- Job: the glowing red eye of a small flying toy creature, one on each side of the head.
- Seat: an elliptical recess in soft foam, 24.7 × 7.1 mm at its flat floor and slightly wider outward. Datum: the middle of that floor.
- Lamp: a red 3 mm LED comes up through the floor at the datum. Its domed tip stands about 1 mm above the floor, and its axis leans 15° from square.
- The lens must cover the lamp without touching it and spread the light along the eye.
- Left and right recesses are mirror images; one part for both is wanted.
- Knocks on landing and children's fingers; indoor use. Every tenth of a gram counts.
- 100,000 a year.

The eye has to glow along its whole length from one lamp in the middle, so I make it a hollow dome in milky red polystyrene, which moulds bright and glues well, and give the whole inside a matt, spark-eroded finish of about Ra 3 µm. A clear dome, smooth on both faces, does not spread the light: the beam passes almost straight through the wall, and the eye shows a bright spot a few millimetres wide in the middle of its 23.7 mm. A matt inside alone scatters the light only where it lands, which is mostly over the lamp; the milky wall also sends some of it sideways and back into the hollow, at the cost of some brightness. The inside slopes by 12° or more at the rim, so it still leaves the mould. The ends will stay dimmer than the middle, so a sample in the milky grade, rubbed dull inside, has to be tried over the lit lamp first; if its ends stay dark, one lamp in the middle is not enough, and the lead engineer has to choose between a shorter glow and a second lamp. The outside is a cap of an ellipsoid, about 23.7 × 6.3 mm at the rim and 2.7 mm high. That leaves roughly 0.4 to 0.5 mm all round in the recess for glue and for the foam's tolerance.

The wall is 0.8 mm at the crown and along the sides, and grows to about 1.8 mm at the two pointed ends. Inside, the dome is 1.9 mm high, so it clears the lamp's tip by about 0.8 mm.

The shape is symmetrical both lengthwise and across, so the same moulding fits either side of the head. The rim is flat and is the widest section, so the part leaves a plain two-part mould with no side core.

The part in CadQuery (millimetres):

```python
"""Eye lens."""

import cadquery as cq

EYE_LENGTH = 24
EYE_HIGH = 6.4
EYE_WALL_THICK = 0.8
EYE_SINK = 0.5


def eye_dome(inset):
    a = EYE_LENGTH / 2 - 2.2 * inset
    b = EYE_HIGH / 2 - inset
    upper = cq.Workplane("XY").box(
        EYE_LENGTH, EYE_HIGH, EYE_HIGH, centered=(True, True, False)
    )
    return (
        cq.Workplane("XZ", origin=(0, 0, -EYE_SINK))
        .moveTo(-a, 0)
        .ellipseArc(a, b, 180, 360)
        .close()
        .revolve(360, (0, 0, 0), (1, 0, 0))
        .intersect(upper)
    )


# the inside is spark-eroded matt, to scatter the lamp's light
result = eye_dome(0).cut(eye_dome(EYE_WALL_THICK))
```
